This is the body of a small air gripper, 1,000 a year, held by a clamp of 10 mm bore and 12 mm depth. The origin is midway between the two jaw pivots, y rearward.

The jaws are 3 mm thick and turn on 2 × 6 mm m6 dowels at x ±5. They swing 11.5°, touch each other on the centre line just ahead of the pivots, and when open rest against the body at x ±6, y 4, with about 200 N in a bump. Two opposed pistons for a 6 mm bore, each with a 1 mm O-ring, lie across the body at y 7.8 and push the jaws' tails outward with 17 N at 6 bar; their rings stay within 4.1 mm of the centre. Air comes from an M5 fitting behind the clamp. A bonded disc, 13.1 mm across and 0.45 mm thick with a 4 mm hole that continues through the body, hides the dowels from y 2.

The loads are modest for aluminium and the fits are many, so I machine it from 6061-T6 bar: shank and M5 port on the lathe, the rest on the mill, then anodise. The shank is 15 mm long and turned 0.03 mm under size for the coating.

The head is 16 × 8 mm. The 6 mm cylinder leaves 1 mm of wall, and 0.5 mm under the disc's recess, where 6 bar makes 0.6 × 3 / 0.5 = 3.6 MPa. Each end of the bore opens by a 60° cone to 6.5 mm, so an O-ring passes the fork's edges unsqueezed. A 2 mm hole brings air to the middle.

The fork is 3.1 mm wide and guides the jaws closely once coated. Its floor keeps the slotting cutter's 10 mm radius, with a flat at x ±6 as the jaws' stop. The dowel holes are blind, so the back stays closed, and each cheek holds 1.45 mm of dowel. Their 1.8 mm pilots need a flat-bottomed drill, as the 0.54 mm point of an ordinary one would pierce the 0.5 mm left at the back. Ramps at 45° join the round shank to the flat head.

The part in build123d (millimetres):

```python
"""Body. The origin is in the middle of the cross hole, 2 mm rearward of the brief's, which is midway between the pivots.

+Y points toward the port, +Z toward the disc.
"""

from math import radians, tan
from build123d import *

SHANK_D = 10
SHANK_L = 15
HEAD_W, HEAD_T = 16, 8
SHOULDER_Y, NOSE_Y = 10.8, -8.2
PORT_Y = SHOULDER_Y + SHANK_L
NOSE_CENTRE_Y = NOSE_Y + HEAD_W / 2
EDGE = 0.5  # chamfer of head, shank and cross hole
CROSS_HOLE_D = 4
PORT_D = 5
PORT_DEPTH = 6
PORT_CORE_D, PORT_CORE_DEPTH = 4.2, 13.5
AIR_HOLE_D, DRILL_POINT = 2, 118
CYLINDER_D, CYLINDER_Y, CYLINDER_END_X = 6, 5.8, 5.4  # reamed H7 across the head
MOUTH_D, MOUTH_CONE = 6.5, 60  # wider than the bore, so that the O-ring passes the fork's edges unsqueezed
MOUTH_X = CYLINDER_END_X + (MOUTH_D - CYLINDER_D) / 2 / tan(radians(MOUTH_CONE / 2))
FORK_W = 3.1  # guides the jaws with 0.05 of play once anodised
WEB, WEB_R = 1, 0.3  # front and corners of the web beside the cross hole; the heels mesh ahead of it
FORK_FLOOR_R, FORK_FLOOR_CENTRE = 10, (10.4, -7.2)  # the web's sides are as the slotting cutter leaves them
STOP_X, STOP_Y = 6, 2.4  # flat beside the cylinder's mouth that stops an open jaw
PIVOT_X, PIVOT_Y = 5, -2  # under the disc
DOWEL_D, DOWEL_L = 2, 6  # m6, pressed equally deep into both cheeks; anodising makes their H7 holes 0.01 to 0.03 tight
DOWEL_MOUTH_D = 2.4  # the widest lead-in that the disc hides
DOWEL_PILOT_D, DOWEL_PILOT_Z = 1.8, -3.5  # blind, as the back face is closed
RECESS_D, RECESS_DEPTH, RECESS_EDGE = 13.2, 0.5, 0.1
FROM_TOP = (Align.CENTER, Align.CENTER, Align.MAX)


def head_outline():
    """The head seen along the pivots."""
    with BuildSketch(mode=Mode.PRIVATE) as outline:
        with BuildLine():
            sides = Polyline((-HEAD_W / 2, NOSE_CENTRE_Y), (-HEAD_W / 2, SHOULDER_Y), (HEAD_W / 2, SHOULDER_Y), (HEAD_W / 2, NOSE_CENTRE_Y))
            ThreePointArc(sides @ 1, (0, NOSE_Y), sides @ 0)
        make_face()
    return outline.sketch


def fork_outline():
    """What the slotting cutter takes from between the cheeks."""
    with BuildSketch(mode=Mode.PRIVATE) as fork:
        with Locations((0, -WEB)):
            Rectangle(2 * HEAD_W, HEAD_W, align=(Align.CENTER, Align.MAX))
        with Locations(FORK_FLOOR_CENTRE):
            Circle(FORK_FLOOR_R)
        with Locations((STOP_X + FORK_FLOOR_R, STOP_Y)):
            Circle(FORK_FLOOR_R)
            Rectangle(2 * FORK_FLOOR_R, FORK_FLOOR_R, align=(Align.CENTER, Align.MAX))
        mirror(about=Plane.YZ)
        fillet(fork.vertices().sort_by_distance((0, -WEB, 0))[:2], WEB_R)
    return fork.sketch


with BuildPart() as body:
    extrude(head_outline(), amount=HEAD_T / 2, both=True)
    flat_faces = body.faces().filter_by(Plane.XY)
    chamfer([edge for edge in flat_faces.edges() if edge.center().Y < SHOULDER_Y - EDGE], EDGE)
    # Shank, with a 45 degree ramp down to each flat face
    with BuildSketch(Plane.ZX.offset(SHOULDER_Y)):
        Circle(SHANK_D / 2)
    extrude(amount=SHANK_L)
    chamfer(body.edges().sort_by(Axis.Y)[-1], EDGE)
    with BuildSketch(Plane.YZ):
        with Locations((SHOULDER_Y, HEAD_T / 2)):
            Polygon((0, 0), (SHANK_D - HEAD_T, SHANK_D - HEAD_T), (0, SHANK_D - HEAD_T), align=None)
        mirror(about=Plane.XZ)
    extrude(amount=SHANK_D / 2, both=True, mode=Mode.SUBTRACT)
    # Port and air passage
    with Locations(Plane.ZX.offset(PORT_Y)):
        Hole(PORT_D / 2, PORT_DEPTH)
        Hole(PORT_CORE_D / 2, PORT_CORE_DEPTH)
    with Locations(Plane.ZX.offset(PORT_Y - PORT_CORE_DEPTH)):
        CounterSinkHole(AIR_HOLE_D / 2, PORT_CORE_D / 2, PORT_Y - PORT_CORE_DEPTH - CYLINDER_Y, DRILL_POINT)
    # Cylinder, with a wider mouth and a lead-in cone at each end
    for side in (1, -1):
        with Locations(Plane((side * MOUTH_X, CYLINDER_Y, 0), z_dir=(side, 0, 0))):
            CounterSinkHole(CYLINDER_D / 2, MOUTH_D / 2, MOUTH_X, MOUTH_CONE)
    extrude(fork_outline(), amount=FORK_W / 2, both=True, mode=Mode.SUBTRACT)
    # Recess for the disc, cross hole, and the blind holes of the pivots
    with Locations((0, 0, HEAD_T / 2)):
        Hole(RECESS_D / 2, RECESS_DEPTH)
    chamfer(body.faces().filter_by(Plane.XY).sort_by(Axis.Z)[-1].inner_wires().edges(), RECESS_EDGE)
    with Locations(Plane.YX.offset(HEAD_T / 2)):
        CounterSinkHole(CROSS_HOLE_D / 2, CROSS_HOLE_D / 2 + EDGE, HEAD_T, 90)
    floor = HEAD_T / 2 - RECESS_DEPTH
    with Locations((PIVOT_X, PIVOT_Y, floor), (-PIVOT_X, PIVOT_Y, floor)):
        CounterSinkHole(DOWEL_D / 2, DOWEL_MOUTH_D / 2, floor + DOWEL_L / 2, DRILL_POINT)
        Cylinder(DOWEL_PILOT_D / 2, floor - DOWEL_PILOT_Z, align=FROM_TOP, mode=Mode.SUBTRACT)

result = body.part
```
